This cover closes the underside of a small servo and keeps rain out. Datum: middle of its underside, z up, lead toward +x. We need 20,000 a year.

- Case above: 33 x 15, corners R1, seam at z = 2. A panel 10.6 wide and 0.2 deep runs down its -x end.
- Case opening: 30.2 x 12.6, corners cut by 3.4 and rounded R1.5. The seam ring is a soft 0.6 cord round this opening; squeezed between cover and case, it pushes the cover's long sides down, away from the case.
- Four 1.6 screws on 29.8 x 11.8, heads 3 x 0.7, not to stand below z = 0. Each has a sealing ring of 0.4 cord.
- Circuit board 27.8 x 10.3, corners cut by 2.7, underside at z = 2, pressed up by a 1.5 foam pad squeezed by a quarter.
- Motor, 12 across, at x = -8.1, down to z = 3.
- Lead grommet at the +x wall, 6.2 wide, reaching in to x = 14.4.
- Case ribs end at z = 4.6 or higher, but two at x = 10.2 reach down to z = 2.8, within y = ±5.4.

Long sides, screwed only at their ends, and a springy seal set the shape. I mould the cover in PBT-GF30, which is stiff and suits the volume.

A lip 0.8 thick rises from the seam to z = 4.4, with 0.05 of play in the opening. It locates the cover, backs the ring, and makes a beam of each long side of the cover, so that it doesn't bow down between the screws. It stops 0.2 short of the ribs. The ring's groove is 0.75 wide and 0.45 deep, so the cord is squeezed by a quarter.

The floor is 0.9 thick. That leaves 1.1 under the board, the height at which the pad is squeezed as asked. The lip drops to z = 2.8 over 6 mm beside the motor, and to the seam over 7.1 mm at the grommet.

Corner notches 0.9 high take the screw heads with 0.2 to spare. Seats 2.55 across and 0.32 deep squeeze the screw rings by a fifth.

The part in FreeCAD (millimetres):

```python
"""Bottom cover."""

import math
import FreeCAD as App
import Part
from FreeCAD import Vector

CASE_L = 33
CASE_W = 15
CORNER_R = 1
DRAFT = 0.5
COVER_H = 2  # lower seam
EDGE_R = 0.3
PANEL_W, PANEL_DEPTH = 10.6, 0.2
ROOM_L, ROOM_W, ROOM_CHAMFER, ROOM_R = 30.2, 12.6, 3.4, 1.5  # eight-sided room inside the screws
FLOOR_T = 0.9
LIP_T = 0.8
LIP_PLAY = 0.05
SKIRT_Z = 4.4  # the cover's lip, which makes a beam of each side
LEAD_IN, FINE_LEAD_IN = 0.3, 0.15  # on the lip's outer and inner edges
GROOVE_W = 0.75
GROOVE_DEPTH = 0.45
SCREW_X, SCREW_Y = 29.8, 11.8
SCREW_HOLE = 1.8
NOTCH_H, NOTCH_L, NOTCH_D = 0.9, 2.7, 3.2
SCREW_RING_SEAT = 2.55
SCREW_RING_DEPTH = 0.32
MESH_1 = (0.3, 7, 39, 0.55)
MESH_4 = (0.4, 12, 30, 0.7)


def centres(mesh):
    return mesh[0] * (mesh[1] + mesh[2]) / 2


OUTPUT_X = 7.2
MIDDLE_X = OUTPUT_X - centres(MESH_4)
MOTOR_X = MIDDLE_X - centres(MESH_1)
MOTOR_D = 12
BOARD_T = 0.8
BOARD_TOP_Z = COVER_H + BOARD_T
GROMMET_W = 5.5
GROMMET_FLANGE = 0.8
GROMMET_IN = 0.7
SCREW_PLACES = [(i * SCREW_X / 2, j * SCREW_Y / 2) for i in (-1, 1) for j in (-1, 1)]


def octagon(length, width, cut):
    x, y = length / 2, width / 2
    return [(x, y - cut), (x - cut, y), (cut - x, y), (-x, y - cut), (-x, cut - y), (cut - x, -y), (x - cut, -y), (x, cut - y)]


def room(z, grow=0.0):
    """The outline of the case's room at height z, grown all round."""
    # The corner arcs keep their centres, whatever the growth
    corners = octagon(ROOM_L - 2 * ROOM_R, ROOM_W - 2 * ROOM_R, ROOM_CHAMFER - ROOM_R * (2 - math.sqrt(2)))
    arcs = [
        Part.makeCircle(ROOM_R + grow, Vector(cx, cy, z), Vector(0, 0, 1), 45 * i, 45 * (i + 1))
        for i, (cx, cy) in enumerate(corners)
    ]
    edges = []
    for arc, following in zip(arcs, arcs[1:] + arcs[:1]):
        edges.append(arc)
        edges.append(Part.makeLine(arc.valueAt(arc.LastParameter), following.valueAt(following.FirstParameter)))
    return Part.Wire(edges)


x, y = CASE_L / 2, CASE_W / 2
cover = Part.makeBox(CASE_L, CASE_W, COVER_H, Vector(-x, -y, 0))
cover = cover.makeFillet(CORNER_R, [e for e in cover.Edges if abs(e.Length - COVER_H) < 0.01])
cover = cover.cut(Part.makeBox(2 * PANEL_DEPTH, PANEL_W, COVER_H, Vector(-x - PANEL_DEPTH, -PANEL_W / 2, 0)))

# Corner notches for the screw heads
sx, sy = SCREW_PLACES[-1]
r = NOTCH_D / 2
left, low = x - NOTCH_L, y - NOTCH_L
start = Vector(left, sy + math.sqrt(r**2 - (sx - left) ** 2), 0)
middle = Vector(sx - r * math.sqrt(0.5), sy - r * math.sqrt(0.5), 0)
end = Vector(sx + math.sqrt(r**2 - (sy - low) ** 2), low, 0)
outside = Part.makePolygon([end, Vector(x + 1, low, 0), Vector(x + 1, y + 1, 0), Vector(left, y + 1, 0), start])
profile = Part.Wire([Part.Arc(start, middle, end).toShape()] + outside.Edges)
notch = Part.Face(profile).extrude(Vector(0, 0, NOTCH_H))
notches = [notch, notch.mirror(Vector(0, 0, 0), Vector(0, 1, 0))]
notches += [n.mirror(Vector(0, 0, 0), Vector(1, 0, 0)) for n in notches]
for notch in notches:
    cover = cover.cut(notch)

# Deep lip: it locates the cover, keeps the ring in its groove, and holds the sides straight against the ring's push
groove_z = COVER_H - GROOVE_DEPTH
groove = Part.Face(room(groove_z, GROOVE_W - LIP_PLAY)).extrude(Vector(0, 0, GROOVE_DEPTH))
lip = Part.Face(room(groove_z, -LIP_PLAY)).extrude(Vector(0, 0, SKIRT_Z - groove_z))
lip = lip.makeChamfer(LEAD_IN, [e for e in lip.Edges if e.CenterOfMass.z > SKIRT_Z - 0.01])
cover = cover.cut(groove).fuse(lip).removeSplitter()

# Room for the board and the parts under it
inside = -LIP_PLAY - LIP_T
draft_in = (SKIRT_Z - FLOOR_T) * math.tan(math.radians(DRAFT))
floor_edges = room(FLOOR_T, inside - draft_in).Edges
floor_outline = Part.Wire([e if i % 4 == 1 else e.toNurbs().Edges[0] for i, e in enumerate(floor_edges)])
cover = cover.cut(Part.makeLoft([room(SKIRT_Z, inside), floor_outline], True, True))
top = max(cover.Faces, key=lambda f: f.CenterOfMass.z)
inner = min(top.Wires, key=lambda w: w.BoundBox.XLength)
cover = cover.makeChamfer(FINE_LEAD_IN, inner.Edges)
floor = min(cover.Faces, key=lambda f: f.CenterOfMass.distanceToPoint(Vector(0, 0, FLOOR_T)))
cover = cover.makeFillet(EDGE_R, floor.Edges)

# The lip is lower under the motor and under the grommet
cover = cover.cut(Part.makeBox(MOTOR_D / 2, CASE_W, SKIRT_Z, Vector(MOTOR_X - MOTOR_D / 4, -y, BOARD_TOP_Z)))
grommet_l = CASE_L - ROOM_L + 2 * GROMMET_IN
grommet_w = GROMMET_W + 2 * GROMMET_FLANGE
cover = cover.cut(Part.makeBox(grommet_l, grommet_w, SKIRT_Z, Vector((ROOM_L - grommet_l) / 2, -grommet_w / 2, COVER_H)))
for sx, sy in SCREW_PLACES:
    place = Vector(sx, sy, NOTCH_H)
    cover = cover.cut(Part.makeCylinder(SCREW_HOLE / 2, COVER_H, place))
    cover = cover.cut(Part.makeCylinder(SCREW_RING_SEAT / 2, SCREW_RING_DEPTH, place))

result = cover.removeSplitter()
Part.show(result)
```
